- Carries an air gripper on a robot's tool flange. Origin: the flange's centre; z points away from the robot.
- Flange: Ø50 bore 6 mm deep, six M8 threads on an 80 mm circle, the first at 30°, and a Ø8 pin at (40, 0) standing 8 mm proud.
- A fixed jaw bolts to the front with M8 at x = −36 and 44, y = 94 and 130.
- The cylinder bolts to the back, beside the flange, with M8 at x = −62 and 4, y = 88 and 136. Jaw and cylinder must share two Ø6 dowels at (−52, 112) and (8, 112).
- The moving jaw travels past the plate. It fills x = −132 to −88, y = 84 to 140.
- A hose clip needs an M6 thread in the back at (58, 136).
- 1.2 kN clamp force, 3 kg pressings. Every kilogram here comes off the payload.
- 800 a year.

The plate is 30 mm aluminium, milled on both sides. It covers the flange and reaches out to y = 148, where the cylinder finds room beside the flange. Its edge stops at x = −84, 4 mm short of the moving jaw.

The thickness leaves room for blind threads from both faces. Jaw and cylinder screws enter from opposite faces, each with 17 mm of thread, and their positions are staggered so that the holes never meet.

A Ø50 spigot, 5 mm long, centres the plate in the flange, and a Ø8.05 hole takes the pin. The flange screws' heads are sunk 16 mm, which leaves 14 mm clamped.

The two Ø6 holes are reamed straight through. One dowel in each then locates the jaw in front and the cylinder behind, so the jaws meet squarely without setting. A Ø36 hole opens the centre.

CAD program (build123d, mm):

```python
"""Gripper plate."""

import math
from dataclasses import dataclass
from build123d import *

def facing(normal, x_dir):
    return lambda x=0, y=0, z=0: Plane((x, y, z), x_dir, normal)


top, bottom = facing((0, 0, 1), (1, 0, 0)), facing((0, 0, -1), (1, 0, 0))
near = facing((0, -1, 0), (1, 0, 0))


def polar(radius, angle):
    return radius * math.cos(math.radians(angle)), radius * math.sin(math.radians(angle))


def circle_of(d, count, first=0):
    return [polar(d / 2, first + 360 * k / count) for k in range(count)]


def grid(xs, ys):
    return [(x, y) for x in xs for y in ys]


def steps(start, *lands):
    """Corners (diameter, z) of a stepped round: each land is (diameter, z at which it ends)."""
    starts = [start, *[z for _, z in lands]]
    return [corner for (d, z), z0 in zip(lands, starts) for corner in ((d, z0), (d, z))]


PITCH = {3: 0.5, 4: 0.7, 5: 0.8, 6: 1, 8: 1.25, 10: 1.5, 12: 1.75, 16: 2, 20: 2.5}
TAP_DRILL = {3: 2.5, 4: 3.3, 5: 4.2, 6: 5, 8: 6.8, 10: 8.5, 12: 10.2, 16: 14, 20: 17.5}
CLEAR = {3: 3.4, 4: 4.5, 5: 5.5, 6: 6.6, 8: 9, 10: 11, 12: 13.5, 16: 17.5, 20: 22}
SINK = {5: 9.5, 6: 11, 8: 14, 10: 17.5, 12: 19.5, 16: 26, 20: 40}
LEAD_IN = 0.5
PLAY = 0.04
DRILL_POINT = 140


def spun(points):
    """A solid turned about Z from corners (diameter, z); a third number rounds that corner."""
    return Solid.revolve(near() * outline([(p[0] / 2, *p[1:]) for p in points]), 360, Axis.Z)


def outline(points, radius=0):
    """A flat face through corners (x, y), rounded by radius or by a third number of their own."""
    area = sum(a[0] * b[1] - a[1] * b[0] for a, b in zip(points, points[1:] + points[:1]))
    with BuildSketch() as sketch:
        with BuildLine():
            Polyline(*[p[:2] for p in (points if area > 0 else points[::-1])], close=True)
        make_face()
        for p in points:
            if r := p[2] if len(p) > 2 else radius:
                fillet(sketch.vertices().sort_by_distance((p[0], p[1], 0))[0], r)
    return sketch.face()


def disc(d, x=0, y=0):
    return Face(Wire.make_circle(d / 2, top(x, y)))


def prism(face, z0, z1, plane=Plane.XY, mode=Mode.ADD, taper=0):
    extrude(plane.offset(z0) * face, abs(z1 - z0), dir=plane.z_dir * math.copysign(1, z1 - z0), taper=taper, mode=mode)


@dataclass
class Bore:
    """A round recess from start to depth below its plane. A fit is bored and has a lead-in; cored is what is open before."""
    plane: Plane
    d: float
    depth: float
    start: float = 0
    fit: bool = False
    cored: float = 0
    lead: float = LEAD_IN

    def cutters(self):
        mouth = [(self.d + 2 * self.lead, -self.start), (self.d, -self.start - self.lead)] if self.fit else [(self.d, -self.start)]
        return [self.plane * spun([(0, -self.start), *mouth, (self.d, -self.depth), (0, -self.depth)])]


@dataclass
class Holes:
    """Like holes below a plane: "clear" for a screw of that size, "tap", "ream" or "drill". Heads lie sink deep; rise is metal above the plane."""
    plane: Plane
    points: list
    kind: str
    size: float
    depth: float
    through: bool = False
    sink: float = 0
    rise: float = 0
    fine: float = 0
    run_out: float = 3  # pitches of drilled hole under a blind thread
    point: float = DRILL_POINT

    @property
    def pitch(self):
        return self.fine or PITCH[self.size]

    @property
    def d(self):
        return CLEAR[self.size] if self.kind == "clear" else self.size

    @property
    def drill(self):
        if self.kind == "tap":
            return self.size - self.fine if self.fine else TAP_DRILL[self.size]
        return round(self.d - 0.15, 2) if self.kind == "ream" else self.d

    @property
    def blind(self):
        return not (self.through or self.kind == "clear")

    @property
    def drilled(self):
        return self.depth + (self.run_out * self.pitch if self.kind == "tap" else 1 * (self.kind == "ream"))

    def cutters(self):
        side = steps(self.rise, *[(SINK[self.size], -self.sink)] if self.sink else [], (self.d, -self.depth))
        if self.blind and self.drill < self.d:
            side += steps(-self.depth, (self.drill, -self.drilled))
        tip = side[-1][1] - self.blind * self.drill / 2 / math.tan(math.radians(self.point / 2))
        cutter = spun([(0, self.rise), *side, (0, tip)])
        return [self.plane.location * Pos(*p) * cutter for p in self.points]

    def seats(self, *frames, lift=0):
        return [frame * self.plane.location * Pos(*p, lift - self.sink) for frame in frames for p in self.points]

    def threads(self):
        ends = [[list(self.plane.from_local_coords((*p, z))) for z in (0, -self.depth)] for p in self.points]
        return [{"male": False, "d": self.size, "pitch": self.pitch, "from": a, "to": b} for a, b in ends]


def machine(*cuts):
    for cut in cuts:
        add(cut.cutters(), mode=Mode.SUBTRACT)


TOOL_SCREWS, TOOL_PIN, TOOL_BORE = circle_of(80, 6, 30), [(40, 0)], 50
TOOL_PLATE = 30
GRIPPER_Y = 112
TOOL_PLATE_OUTLINE = [(-68, -25), (-35, -60), (35, -60), (68, -25), (68, 148), (-84, 148), (-84, 62), (-68, 46)]
CYLINDER_SCREWS, BAR_SCREWS = grid((-62, 4), (GRIPPER_Y - 24, GRIPPER_Y + 24)), grid((-36, 44), (GRIPPER_Y - 18, GRIPPER_Y + 18))
TOOL_CLIP_HOLE = Holes(bottom(), [(58, -136)], "tap", 6, 12)
TOOL_SPIGOT, GRIPPER_DOWEL, GRIPPER_DOWELS = 5, (6, 45), grid((-52, 8), (GRIPPER_Y,))  # the plate centres in the flange; two dowels through it locate bar and cylinder
TOOL_PLATE_HOLES = [Holes(top(z=TOOL_PLATE), TOOL_SCREWS, "clear", 8, TOOL_PLATE, sink=16), Holes(top(z=TOOL_PLATE), BAR_SCREWS, "tap", 8, 17),
                    Holes(bottom(), [(x, -y) for x, y in CYLINDER_SCREWS], "tap", 8, 17), Holes(bottom(), TOOL_PIN, "ream", 8.05, 9), Bore(top(z=TOOL_PLATE), 36, TOOL_PLATE + TOOL_SPIGOT + 0.5), TOOL_CLIP_HOLE,
                    Holes(top(z=TOOL_PLATE), GRIPPER_DOWELS, "ream", GRIPPER_DOWEL[0], TOOL_PLATE, through=True)]

with BuildPart() as plate:
    prism(outline(TOOL_PLATE_OUTLINE, 12), 0, TOOL_PLATE)
    prism(disc(TOOL_BORE - PLAY), -TOOL_SPIGOT, 0)
    machine(*TOOL_PLATE_HOLES)

result = plate.part
```
